- Pivot for the guide links of a robot claw; four per claw, 8,000 a year.
- Two pivots stack, in order: link 2 mm, washer 0.5, finger 5, washer 0.5, link 2. The other two stack link 2 mm, washer 1, fixed plate 2, spacer 3, link 2.
- Finger and plate have 3.97 mm seats and must hold the pivot fast. The links have 4.03 mm eyes and must turn on it through 80°. Washers and spacers have 4.1 mm bores.
- An M2.5 screw and lock nut close each stack and are tightened fully.
- The stack's thickness scatters by a few tenths of a millimetre.
- Each link loads the pivot with up to 90 N if the claw's drive stalls.

A tight screw and a free link only go together if the screw clamps something else. The sleeve is that piece: both stacks add up to 10 mm and it is 10.5 mm long, so head and nut close on its ends and the links keep their play even with thick stock. The price is that a finger can float 0.5 mm along its pivots.

The spare length must be shared, 0.25 mm at each end, or head or nut pinches a link after all. The sleeve has no shoulder, so a stop on the press sets its depth: 2.75 mm proud of the finger on both faces; 5.25 mm proud of the plate on the spacer's side and 3.25 mm on the washer's. Thick stock eats into the same 0.25 mm.

One outside diameter does two jobs. At 4.00 mm it presses into the 3.97 mm seats with 0.03 mm of interference and runs in the 4.03 mm eyes with 0.03 mm of clearance.

It is turned from brass C360 bar, which suits an aluminium link turning on it. At stall the pressure is 90/(4 × 2) = 11 MPa.

The 2.6 mm bore passes the M2.5 screw and leaves a 0.7 mm wall. Chamfers of 0.3 mm on the outside start the sleeve in its seat without shaving it.

The model, in build123d:

```python
"""Link sleeve."""

from build123d import *

SHEET = 2
WASHER = 0.5
CHAMFER = 0.3
CRANK_Z = 3
FINGER_T = 5
FINGER_Z = CRANK_Z - WASHER - FINGER_T
LOWER_LINK_Z = FINGER_Z - WASHER - SHEET
SLEEVE_D = 4
SLEEVE_BORE = 2.6
END_PLAY = 0.5  # the sleeve is this much longer than its stack, so that a tight screw pinches no link
LINK_SLEEVE_L = CRANK_Z + SHEET - LOWER_LINK_Z + END_PLAY
ON_FLOOR = (Align.CENTER, Align.CENTER, Align.MIN)
d = SLEEVE_D
bore = SLEEVE_BORE
length = LINK_SLEEVE_L

with BuildPart() as tube:
    Cylinder(d / 2, length, align=ON_FLOOR)
    chamfer(tube.edges().filter_by(GeomType.CIRCLE), CHAMFER)
    Hole(bore / 2)

result = tube.part
```
